Each wheel of a small outdoor vehicle needs a guard that keeps spray and stones off the instruments above. The tyre is 420 mm across and 120 mm wide. The guard sits on a metal carrier that moves with the wheel: a level plate 231 mm above the axle, 44 mm wide, reaching from 83 mm inboard to 20 mm outboard of the tyre's middle, with four 3.9 mm holes at ±12 mm across and ±14 mm along. The carrier's leg goes down from the plate's inboard end, between 77 and 83 mm from the tyre's middle. These places are given with the carrier upright; on the vehicle it leans 6 degrees forward about the axle, and the guard with it. Doorways limit the vehicle to 820 mm, which allows 65.5 mm outboard of the tyre's middle. It meets rain, sun and knocks, and 240 a year are needed, for both sides and both axles.

With 240 a year of a double-curved shell, a simple mould pays, provided there is only one shape. So the guard is the same fore and aft, and fits all four wheels. Polypropylene bends under a knock instead of cracking. It must be a grade stabilised against ultraviolet light, as plain polypropylene turns brittle in the sun.

The carrier rises with the wheel, so no spring travel has to be allowed for. The skirt ends 222 mm from the axle, 12 mm off the tyre, and the crown is at 250 mm. Under it, four bosses 7 mm thick come down to the plate and take tapping screws from below, so none shows outside. The shell is about 262 mm long and 131 mm wide, or 153 mm with its hood, with 2.5 mm walls.

Inboard a hood closes over the carrier's leg with at least 1.5 mm to spare. The skirt has 3 degrees of draft and the hood's end 1.5, so the part leaves a two-plate tool straight up, without slides.

The part in build123d (millimetres):

```python
"""Fender."""

import math
from functools import cache
from build123d import *

WIDTH = 820
FRONT_TRACK = 686
REAR_TRACK = 692
HUB_X = 274
FENDER_X = (FRONT_TRACK + REAR_TRACK) / 4
FENDER_W, FENDER_L, FENDER_WALL, FENDER_DRAFT = WIDTH - 2 * FENDER_X, 262, 2.5, 3
FENDER_CROWN = 250
FENDER_ARC = 168
FENDER_SKIRT = 222
FENDER_SHOULDER = 20
FENDER_RIBS = (-24, 0, 24)
STAY_TOP = 231
STAY_CRANK = 12.5
FENDER_SCREWS = [(x, y) for x in (-12, 12) for y in (14, -14)]
ABOVE = (Align.CENTER, Align.CENTER, Align.MIN)
X = (1, 0, 0)
NX = (-1, 0, 0)


def outline(points):
    """A face through (u, v) or (u, v, corner radius)."""
    with BuildSketch(mode=Mode.PRIVATE) as face:
        Polygon(*(p[:2] for p in points), align=None)
        for u, v, r in (p for p in points if len(p) > 2):
            fillet(face.vertices().sort_by_distance((u, v, 0))[0], r)
    return face.sketch_local


def drill(places, d, depth, plane=Plane.XY):
    """Holes at (u, v) of a plane, depth to each side of it."""
    with Locations(*(plane * Pos(*p) for p in places)):
        Cylinder(d / 2, 2 * depth, mode=Mode.SUBTRACT)


def block(x0, x1, y0, y1, z0, z1, mode=Mode.ADD):
    with Locations(((x0 + x1) / 2, (y0 + y1) / 2, (z0 + z1) / 2)):
        Box(abs(x1 - x0), abs(y1 - y0), abs(z1 - z0), mode=mode)


def mirrored(points):
    return [*points, *((-p[0], *p[1:]) for p in points[::-1])]


STAY_X = HUB_X - FENDER_X
STAY_HOOD = STAY_X - STAY_CRANK - 4
FENDER_AXIS = Axis((0, 0, FENDER_CROWN - FENDER_ARC), X)


@cache
def fender_body(inset):
    """The fender's skin, or with an inset the room under it: a crowned section swept round an axis above the wheel's, and a hood over the stay."""
    half, arc, low = FENDER_W / 2 - inset, FENDER_ARC - inset, FENDER_SKIRT - FENDER_AXIS.position.Z - 10
    top = half - (arc - 7 - low) * math.tan(math.radians(FENDER_DRAFT))
    section = Plane.XZ.shift_origin(FENDER_AXIS.position) * outline(mirrored([(half, low), (top, arc - 7, FENDER_SHOULDER - inset), (36, arc, 50 - inset)]))
    with BuildPart(mode=Mode.PRIVATE) as body:
        revolve(section.rotate(FENDER_AXIS, -70), FENDER_AXIS, 140)
        hood = outline(mirrored([(50 - 1.2 * inset, FENDER_SKIRT - 16), (28 - 0.6 * inset, FENDER_CROWN - 7 - inset, 10 - inset)]))
        extrude(Plane.YZ.offset(-30) * hood, FENDER_W, dir=NX)
        split(bisect_by=Plane(origin=(STAY_HOOD + inset, 0, STAY_TOP), z_dir=(1, 0, -math.tan(math.radians(FENDER_DRAFT / 2)))))
    return body.part


@cache
def fender_skin():
    """The outside, with three ribs fore and aft that sink into the crown at both ends."""
    radius, proud, at = 138, 1.5, 27
    axis = Axis((0, 0, FENDER_CROWN + proud - radius), X)
    with BuildPart(mode=Mode.PRIVATE) as skin:
        add(fender_body(0))
        for x in FENDER_RIBS:
            section = Plane.XZ.shift_origin((x, 0, FENDER_CROWN + proud)) * outline(mirrored([(5, -4), (1, 0, 1.5)]))
            rib = revolve(section.rotate(axis, -26), axis, 52, mode=Mode.PRIVATE)
            add([rib.rotate(FENDER_AXIS, s * at) for s in (-1, 1)])
    return skin.part


@cache
def fender_room():
    """The inside, less four screw bosses."""
    with BuildPart(mode=Mode.PRIVATE) as room:
        add(fender_body(FENDER_WALL))
        with Locations(*((*p, STAY_TOP) for p in FENDER_SCREWS)):
            Cone(3.5, 3.8, 20, align=ABOVE, mode=Mode.SUBTRACT)
            Cone(1.45, 1.3, 16, align=ABOVE)
    return room.part


@cache
def fender_plan():
    """Its outline from above, with draft."""
    with BuildPart(mode=Mode.PRIVATE) as plan:
        with BuildSketch(Plane.XY.offset(FENDER_CROWN - 100)):
            RectangleRounded(160, FENDER_L + 4, 62)
        extrude(amount=110, taper=FENDER_DRAFT)
        block(STAY_HOOD - 5, 0, -52, 52, FENDER_CROWN - 100, FENDER_CROWN + 10)
    return plan.part


@cache
def make_fender():
    """x runs outboard from the tyre's middle; the origin lies on the axle."""
    with BuildPart() as fender:
        add(fender_skin())
        add(fender_plan(), mode=Mode.INTERSECT)
        add(fender_room(), mode=Mode.SUBTRACT)
        drill([(0, 0)], 2 * FENDER_SKIRT, FENDER_W, Plane.YZ)
    return fender.part


result = make_fender()
```
